- Job: the permanent seat, in the end of a prosthetic forearm, for a replaceable threaded insert that carries the hand.
- Datum: front face and axis. Angles run round the axis.
- Forearm: plastic, with a 42.6 mm bore 21 mm deep, and a 10.8 mm hole through its wall to the friction screw. The body stays in it for good.
- Insert: 16 mm barrel, 19 mm long overall, with a 32 mm flange 2.5 mm thick that must lie flush. Three M3 × 8 countersunk screws on an 11.5 mm radius, at 90°, 200° and 340°.
- Friction screw: M10 × 10, radial at 270°, 10 mm behind the front face. It presses an 8.3 mm pad and an 8 mm spring inward with 550 N. Its outer end then stands 1.75 mm out of the body, in the forearm's hole.
- A cord leaves the insert's rear end and slants off at 16.5°.
- Loads: 6.7 N m of bending, from 50 N sideways on a fingertip 134 mm in front, and 1.4 N m of twist.
- Sweat may reach it. Keep it light.
- 300 a year.

The body holds an insert, a friction screw and a glue joint, and nothing runs in it. It can therefore be aluminium: 6061, turned, drilled in a jig and anodised against sweat.

At 42 mm across it leaves 0.3 mm all round for epoxy. Three grooves, 2 mm wide and 1 mm deep, fill with resin, so the body can't be drawn out even if the bond to the metal lets go. Being rings, they don't keep it from turning. The bond does that, and if it fails, the end of the friction screw catches in the forearm's hole after about 1°.

The front recess is 32.4 mm wide and 2.5 mm deep, which puts the insert's flange flush. The M3 holes are drilled 9 mm deep for 7 mm of thread.

The radial hole is 8.5 mm at the core and tapped M10 over its outer 11 mm, so the pad slides in a plain bore. About 2.5 mm of metal is left between this thread and the front recess.

A hollow in the rear, 34 mm wide and 4 mm deep, saves about 8 g. It leaves 2 mm behind the M10 thread. The slanting cord doesn't need it: in the 2 mm from the insert's end to the body's it strays only 0.6 mm, and without the hollow the bore there would still be 16 mm wide.

The model, in build123d:

```python
"""Wrist body. It stays in the forearm for good, and nothing runs in it."""

import math
from build123d import *

WRIST_D, WRIST_LENGTH, WRIST_CHAMFER = 42, 21, 0.6
WRIST_GROOVES, WRIST_GROOVE_WIDTH, WRIST_GROOVE_DEPTH = (4, 9, 14), 2, 1  # they key the body into the resin
WRIST_HOLLOW_D, WRIST_HOLLOW_DEPTH = 34, 4
INSERT_D = 16
INSERT_FLANGE_T = 2.5
INSERT_RECESS_D, INSERT_LEAD_IN = 32.4, 0.5
INSERT_SCREW_RADIUS, INSERT_SCREW_ANGLES = 11.5, (90, 200, 340)
FRICTION_AT, FRICTION_ANGLE = 10, 270  # along the wrist body, and round it from +x toward +y
FRICTION_SCREW_D = 10
FRICTION_SCREW_CORE = 8.5
FRICTION_THREAD = 11
M3 = 3
M3_CORE = 2.5
M3_TAP_DEPTH, M3_DRILL_DEPTH = 7, 9
LEAD_IN = 0.3


def polar(centre, radius, angle):
    return Vector(centre) + Vector(radius, 0).rotate(Axis.Z, angle)


INSERT_SCREWS = [polar((0, 0), INSERT_SCREW_RADIUS, a) for a in INSERT_SCREW_ANGLES]
TOWARD_ELBOW, FLIP = Rot(0, 90, 0), Rot(180, 0, 0)
FRICTION = Pos(0, 0, FRICTION_AT) * Rot(0, 0, FRICTION_ANGLE) * TOWARD_ELBOW  # in the wrist body, z outward from its axis
LOW = (Align.CENTER, Align.CENTER, Align.MIN)
HIGH = (Align.CENTER, Align.CENTER, Align.MAX)


def at(point, z):
    return Pos(point.X, point.Y, z)


def turned(profile):
    """A solid of revolution about z from (radius, z) points."""
    with BuildPart() as part:
        with BuildSketch(Plane.XZ):
            Polygon(*profile, align=None)
        revolve(axis=Axis.Z)
    return part.part


def blind_hole(d, length, core, depth):
    """A tapped or reamed hole, down from z = 0; the drill goes deeper and leaves its point."""
    return turned([(0, 0), (d / 2, 0), (d / 2, -length), (core / 2, -length), (core / 2, -depth), (0, -depth - core / 2 / math.tan(math.radians(59)))])


def tapped_hole(thread=M3_TAP_DEPTH, depth=M3_DRILL_DEPTH):
    return blind_hole(M3, thread, M3_CORE, depth)


def lead_in(d, size=LEAD_IN):
    """The chamfer at the mouth of a bore, down from z = 0."""
    return turned([(0, 0), (d / 2 + size, 0), (0, -d / 2 - size)])


with BuildPart() as body:
    Cylinder(WRIST_D / 2, WRIST_LENGTH, align=LOW)
    chamfer(body.edges().filter_by(GeomType.CIRCLE), WRIST_CHAMFER)
    with BuildSketch(Plane.XZ):
        with Locations(*[(WRIST_D / 2, z) for z in WRIST_GROOVES]):
            Rectangle(WRIST_GROOVE_DEPTH, WRIST_GROOVE_WIDTH, align=(Align.MAX, Align.MIN))
    revolve(axis=Axis.Z, mode=Mode.SUBTRACT)
    with Locations((0, 0, WRIST_LENGTH)):
        Cylinder(WRIST_HOLLOW_D / 2, WRIST_HOLLOW_DEPTH, align=HIGH, mode=Mode.SUBTRACT)
    with Locations(FLIP):
        CounterBoreHole(INSERT_D / 2, INSERT_RECESS_D / 2, INSERT_FLANGE_T)
    with Locations(Pos(0, 0, INSERT_FLANGE_T) * FLIP):
        add(lead_in(INSERT_D, INSERT_LEAD_IN), mode=Mode.SUBTRACT)
    with Locations(*[at(p, INSERT_FLANGE_T) * FLIP for p in INSERT_SCREWS]):
        add(tapped_hole(), mode=Mode.SUBTRACT)
    with Locations(FRICTION * Pos(0, 0, WRIST_D / 2)):
        Cylinder(FRICTION_SCREW_CORE / 2, WRIST_D / 2, align=HIGH, mode=Mode.SUBTRACT)
        Cylinder(FRICTION_SCREW_D / 2, FRICTION_THREAD, align=HIGH, mode=Mode.SUBTRACT)

result = body.part
```
